The welded steel frame of a simulator deck needs a front end that ties its two sides together. Origin: the frame's centre line, at half of its 185 height.

- Four rails of 40 mm square tube end on the part's rear face, centred at x = ±294, z = ±72.5. Side panels pass at x = ±312.5.
- A pedal tray, 270 wide and 8 thick, is welded to it along the frame's lower edge. A hard push on both pedals loads that edge with 1.5 kN, up or down.
- The 5 mm deck top lies on its upper edge, held by M4 screws at x = -130, 0 and 130.
- A 3 mm front panel is held by eight M10 screws at x = ±217 and ±283, z = 60 and -54.
- With the panel off, a fitter must reach a pedal drive 104 wide on the centre line.
- 20 a year, coated with the frame.

One flat plate does all of this: laser cut from S235, 624 x 185, and welded to the rail ends and the tray.

The screws set its thickness. At 10 mm the M10 threads go right through the plate with no weld nuts, and the upper edge is wide enough for M4 holes along its middle. All threads are made after welding, so heat cannot shift them.

The four outer M10 threads stand at x = ±255, not at the brief's ±283. At ±283 they would lie over the rail ends, which begin at x = ±274, and the lower two would sit only 1.5 inside the rail's upper face, so drill and tap would cut into its wall and weld. At ±255 there is 14 between thread and rail for the weld. The front panel's designer is asked to move its four outer holes in by 28, to x = ±255.

A window of 360 x 95 lets both hands in to the pedal drive and takes 2.7 kg out of the plate. Its corners have a radius of 20.

Below the window a strip 47.5 high carries the tray's edge. Taken as a simple beam over 360, the 1.5 kN gives 1,500 x 360 / 4 / 3,760 mm³ = 36 MPa, far below S235's yield. The tray's own 270 width spreads the load further.

The part in CadQuery (millimetres):

```python
"""Bulkhead, drawn lying flat: y here is the brief's z, upward; the rear face is z = 0 and the front face z = 10."""

import cadquery as cq

DECK_0 = 785
DECK_1 = 980
SKIN = 5
FRAME_0, FRAME_1 = DECK_0 + SKIN, DECK_1 - SKIN
FRAME_H = FRAME_1 - FRAME_0
BULKHEAD_HALF = 312
BULKHEAD_T = 10
FRONT_SCREWS = [(s * x, z) for x in (217, 255) for z in (60, -54) for s in (1, -1)]  # the outer four stay clear of the rail ends and their welds
NOSE_SCREWS = (-130, 0, 130)
PITCH = {4: 0.7}


def rounded_box(x0, x1, y0, y1, r, thickness):
    return (
        cq.Workplane("XY")
        .center((x0 + x1) / 2, (y0 + y1) / 2)
        .rect(x1 - x0, y1 - y0)
        .extrude(thickness)
        .edges("|Z")
        .fillet(r)
    )


window = rounded_box(-180, 180, -45, 50, 20, BULKHEAD_T)

piece = rounded_box(-BULKHEAD_HALF, BULKHEAD_HALF, -FRAME_H / 2, FRAME_H / 2, 2, BULKHEAD_T).cut(window)

# M10, tapped through
piece = (
    piece.faces(">Z")
    .workplane(origin=(0, 0, BULKHEAD_T))
    .pushPoints(FRONT_SCREWS)
    .hole(10)
)

# M4, tapped 10 deep in the top edge
nose_points = [(x, 0) for x in NOSE_SCREWS]
piece = (
    piece.faces(">Y")
    .workplane(origin=(0, FRAME_H / 2, BULKHEAD_T / 2))
    .pushPoints(nose_points)
    .hole(4, 10)
    .pushPoints(nose_points)
    .hole(4 - PITCH[4], 10 + 3 * PITCH[4])
)

result = piece
```
